This frame carries a robot's camera, two lamps, a circuit board and the servo that tilts them between fork sides 54 mm apart; the tilt axis is the datum, and it swings 70° up and 10° down. The camera's holder sits 20 mm above the axis on screws at 0, 11 and 36.5 mm ahead, the last a pair 24 mm apart; the lamps have M8 stems, 28 mm above the axis, 25.5 mm to each side and 31.8 mm ahead. The servo's output is on the axis and drives against the left side, with its ears' left faces 13.8 mm left of centre and their holes 27.5 mm ahead and 11.5 mm behind; on the right a 4 mm shoulder screw with an M3 thread is the pivot, and a 3.4 mm loom arrives there, from a clip that reaches 6.5 mm in from that fork side, 25 mm behind the axis. The board, 32 mm wide, 46 mm long and 1.6 mm thick, lies against the underside of the frame's plate on the holder's screws at 0 and 11 mm, and spans from 19 mm right to 13 mm left of centre and from 29 mm ahead to 17 mm behind. The load on it is about 0.15 kg and 20 N knocks at the lens, and 60 are needed a year.

Everything here hangs from one plate in different directions, which suits PA12 powder printing: plate, pivot arm, servo hangers and lamp eyes come out as one light piece.

The plate is 2.5 mm thick and 51 mm wide, 1.5 mm clear of each fork side. Behind the pivot arm it narrows to 36 mm: its rear edge swings down 26 mm from the axis as the head tilts up, and at full width would strike the loom's clip.

The right arm is 6 mm thick, enough for a brass insert 6 mm long, so the pivot screw tightens into metal. The arm also has a U-shaped slot for a cable tie. The loom is held 9.5 mm above the axis, where it moves little as the head tilts.

Two hangers, 8 mm deep, take the servo's self-tapping screws, which bite 7.2 mm into 1.7 mm holes. The lamps' stems pass 8.3 mm holes in 4 mm eyes, braced down to the plate, and notches in the plate's sides let their leads through.

The part in FreeCAD (millimetres):

```python
"""Cradle. The origin lies on the tilt axis."""

import math

import FreeCAD as App
import Part
from FreeCAD import Vector

M3_CLEAR = 3.4
INSERT_D = 4
TILT_SERVO = dict(long=32.4, wide=16.8, ears=44.4, ear=2.3, pitch=39, across=0, hole=2.5, up=9, down=22, axis=8.2, collar=1.5)
YOKE_X = 30
YOKE_T = 3
HORN_H = 4.7
TILT_SERVO_X = YOKE_X - YOKE_T - HORN_H - 0.3 - TILT_SERVO["collar"] - TILT_SERVO["up"]
CRADLE_X, CRADLE_UP, CRADLE_T, CRADLE_FRONT, CRADLE_REAR, CRADLE_TAIL_X = 25.5, 17.5, 2.5, -41, 17, 18
ARM_R, ARM_T, HANGER_L, HANGER_W = 6.5, 6, 8, 6
LAMP_X = 25.5
LAMP_UP = 28
LAMP_Y = -31.8
LAMP_D = 14
LAMP_STEM = 8
EYE_T = 4  # behind the lamps
FOOT_BOLT_X, FOOT_BOLT_Y, HOLD_SCREWS = 12, -36.5, ((0, -11), (0, 0))
LAMP_NOTCH_Y, LAMP_NOTCH = -17.5, (3.5, 4)  # for the lamps' leads
LOOM_D = 3.4  # over its braided sleeve
LOOM_TIE_UP, LOOM_TIE_SLOPE = 9.5, 10  # where it is tied to the cradle's arm, above the tilt axis, and the angle at which it falls to the rear there
STRAP_TIE = (2.5, 1)
STRAP_TIE_BRIDGE = 5
STRAP_TIE_PLAY = 0.5


def servo_middle(servo):
    return servo["axis"] - servo["long"] / 2


def servo_holes(servo):
    rows = sorted({-servo["across"] / 2, servo["across"] / 2})
    return [(servo_middle(servo) + s * servo["pitch"] / 2, y) for s in (-1, 1) for y in rows]


def tie_slots():
    """The way of a cable tie round its bridge
    The loom runs along y through the origin, and the bridge lies to -x of it."""
    (wide, thick), r = STRAP_TIE, LOOM_D / 2
    width, height = wide + 2 * STRAP_TIE_PLAY, 2 * (r + thick + STRAP_TIE_PLAY)
    way = Part.makeBox(STRAP_TIE_BRIDGE + thick, width, height, Vector(-r - STRAP_TIE_BRIDGE - thick, -width / 2, -height / 2))
    bridge = Part.makeBox(STRAP_TIE_BRIDGE, width, 2 * r, Vector(-r - STRAP_TIE_BRIDGE, -width / 2, -r))
    return way.cut(bridge)


def cradle_tie():
    """The place of the tie on the inner face of the cradle's arm."""
    return App.Placement(Vector(ARM_T - CRADLE_X + LOOM_D / 2, 0, LOOM_TIE_UP), App.Rotation(Vector(1, 0, 0), -LOOM_TIE_SLOPE))


ears, top, eye = [y for y, _ in servo_holes(TILT_SERVO)], CRADLE_UP + CRADLE_T, LAMP_D / 2

plate = Part.makeBox(2 * CRADLE_X, ARM_R - CRADLE_FRONT, CRADLE_T, Vector(-CRADLE_X, CRADLE_FRONT, CRADLE_UP))
corners = [e for e in plate.Edges if e.BoundBox.ZLength > CRADLE_T / 2 and abs(e.CenterOfMass.y - CRADLE_FRONT) < 0.01]
plate = plate.makeFillet(3, corners)
plate = plate.fuse(Part.makeBox(2 * CRADLE_TAIL_X, CRADLE_REAR - CRADLE_FRONT, CRADLE_T, Vector(-CRADLE_TAIL_X, CRADLE_FRONT, CRADLE_UP)))
plate = plate.removeSplitter()
for x, y in ((-FOOT_BOLT_X, FOOT_BOLT_Y), (FOOT_BOLT_X, FOOT_BOLT_Y), *HOLD_SCREWS):
    plate = plate.cut(Part.makeCylinder(M3_CLEAR / 2, CRADLE_T + 2, Vector(x, y, CRADLE_UP - 1)))
for x in (-CRADLE_X, CRADLE_X):
    notch = Part.makeBox(2 * LAMP_NOTCH[0], LAMP_NOTCH[1], CRADLE_T + 2, Vector(x - LAMP_NOTCH[0], LAMP_NOTCH_Y - LAMP_NOTCH[1] / 2, CRADLE_UP - 1))
    notch = notch.makeFillet(1, [e for e in notch.Edges if e.BoundBox.ZLength > CRADLE_T])
    plate = plate.cut(notch)

# arm for the pivot
outline = Part.makePolygon([
    Vector(-CRADLE_X, -ARM_R, 0),
    Vector(-CRADLE_X, -ARM_R, CRADLE_UP),
    Vector(-CRADLE_X, ARM_R, CRADLE_UP),
    Vector(-CRADLE_X, ARM_R, 0),
])
arc = Part.Arc(Vector(-CRADLE_X, ARM_R, 0), Vector(-CRADLE_X, 0, -ARM_R), Vector(-CRADLE_X, -ARM_R, 0)).toShape()
arm = Part.Face(Part.Wire(outline.Edges + [arc])).extrude(Vector(ARM_T, 0, 0))
arm = arm.cut(Part.makeCylinder(INSERT_D / 2, ARM_T + 2, Vector(-CRADLE_X - 1, 0, 0), Vector(1, 0, 0)))
arm = arm.cut(tie_slots().transformed(cradle_tie().toMatrix()))

# hangers for the servo
hangers = []
hanger_x = TILT_SERVO_X + TILT_SERVO["ear"]
for y in ears:
    hanger = Part.makeBox(HANGER_L, HANGER_W, top + 5, Vector(hanger_x, y - HANGER_W / 2, -5))
    hangers.append(hanger.cut(Part.makeCylinder(0.85, HANGER_L + 2, Vector(hanger_x - 1, y, 0), Vector(1, 0, 0))))

# eyes for the lamps
centre = Vector(LAMP_X, LAMP_Y, LAMP_UP)
inner = Vector(LAMP_X - eye, LAMP_Y, CRADLE_UP)
outer = Vector(CRADLE_X, LAMP_Y, CRADLE_UP)
side = Vector(LAMP_X - eye, LAMP_Y, LAMP_UP)
# the slope under the eye ends where it meets the eye's round
slope = (Vector(LAMP_X + eye - 1.5, LAMP_Y, LAMP_UP - 4) - outer).normalize()
along = (centre - outer).dot(slope)
meet = outer + slope * (along - math.sqrt(along**2 - (centre - outer).Length**2 + eye**2))
outline = Part.makePolygon([side, inner, outer, meet])
arc = Part.Arc(meet, centre + Vector(0, 0, eye), side).toShape()
lamp_eye = Part.Face(Part.Wire(outline.Edges + [arc])).extrude(Vector(0, EYE_T, 0))
lamp_eye = lamp_eye.cut(Part.makeCylinder(LAMP_STEM / 2 + 0.15, EYE_T + 2, centre - Vector(0, 1, 0), Vector(0, 1, 0)))
eyes = [lamp_eye, lamp_eye.mirror(Vector(0, 0, 0), Vector(1, 0, 0))]

result = plate.multiFuse([arm] + hangers + eyes).removeSplitter()
Part.show(result)
```
